Design the heat barrier behind a turbocharger's turbine wheel.

- It keeps exhaust heat, up to 760 °C on the wheel's side, off the bearing housing, which has no coolant.
- Datum: the flat nose of the bearing housing, 48 mm across, with a 14.6 mm opening for the shaft.
- The nozzle ring has a shelf facing the nose, 2.6 mm from it, between 44 and 48.8 mm diameter.
- The turbine wheel, 43 mm across, turns with the rim of its back 3.8 mm from the nose. Its hub is 12.7 mm across where it enters the nose.
- The part must not rattle, though its neighbours grow by different amounts.
- No separate fixing can be reached once the housings are together.
- Quantity: 100,000 a year.

With no fixing allowed and neighbours that move, the part has to hold itself. I make it a shallow disc spring. Its rim lies on the nozzle ring's shelf and its centre presses on the nose. Free, it is 2.8 mm high; the gap is 2.6 mm, so closing the housings squeezes it by 0.2 mm.

It is 0.6 mm sheet, 48.6 mm across, which leaves 0.1 mm at the rim. The 16 mm hole clears the hub by 1.65 mm all round. The rim's underside stays 1.2 mm from the wheel's back, and the cone rises away from it further in.

The material is nickel alloy 718, because the part faces up to 760 °C. Spring-hard 301 stainless holds its force only to about 300 °C, so it would lose most of its grip and could rattle. The sheet is blanked, dished, trimmed and pierced soft, then age-hardened to make it a spring. Its bends have inside radii of 3.4 mm or more, so the soft sheet forms without cracking. The alloy costs several times as much as 301, but the part weighs only 8 g.

The weak spot is heat: alloy 718 holds its spring force to about 600 °C, but it also relaxes as it nears 760 °C. The grip left after hot running has to be tested.

CAD program (CadQuery, mm):

```python
"""Heat shroud. A disc spring between the bearing housing's nose and the nozzle ring.

z runs along the shaft, from the turbine wheel toward the bearing housing; the nose lies at z = 14.6.
The part is drawn free, so its centre stands 0.2 past the nose.
Material: nickel alloy 718 sheet, formed soft, then age-hardened.
"""

import math

import cadquery as cq

SHROUD_SEAT, SHROUD_R, SHROUD_T, SHROUD_NIP = 12, 24.4, 0.6, 0.2
NOSE = 14.6

SHROUD = [
    (SHROUD_R - 0.1, SHROUD_SEAT + SHROUD_T),
    (21, SHROUD_SEAT + SHROUD_T),
    (10.5, NOSE + SHROUD_NIP),
    (8, NOSE + SHROUD_NIP),
]
BEND_R = 4  # on the upper side

# the lower side runs SHROUD_T below the upper one, its bends moved in to keep the thickness even
(r0, z0), (r1, z1), (r2, z2), (r3, z3) = SHROUD
shift = SHROUD_T * math.tan(math.atan2(z2 - z1, r1 - r2) / 2)
lower = [
    (r0, z0 - SHROUD_T),
    (r1 - shift, z1 - SHROUD_T),
    (r2 - shift, z2 - SHROUD_T),
    (r3, z3 - SHROUD_T),
]

profile = cq.Sketch().polygon([*SHROUD, *lower[::-1], SHROUD[0]])
for (r, z), radius in [
    (SHROUD[1], BEND_R),
    (SHROUD[2], BEND_R),
    (lower[1], BEND_R + SHROUD_T),
    (lower[2], BEND_R - SHROUD_T),
]:
    profile = profile.vertices(cq.selectors.NearestToPointSelector((r, z, 0))).fillet(radius).reset()

result = cq.Workplane("XZ").placeSketch(profile).revolve(360, (0, 0, 0), (0, 1, 0))
```
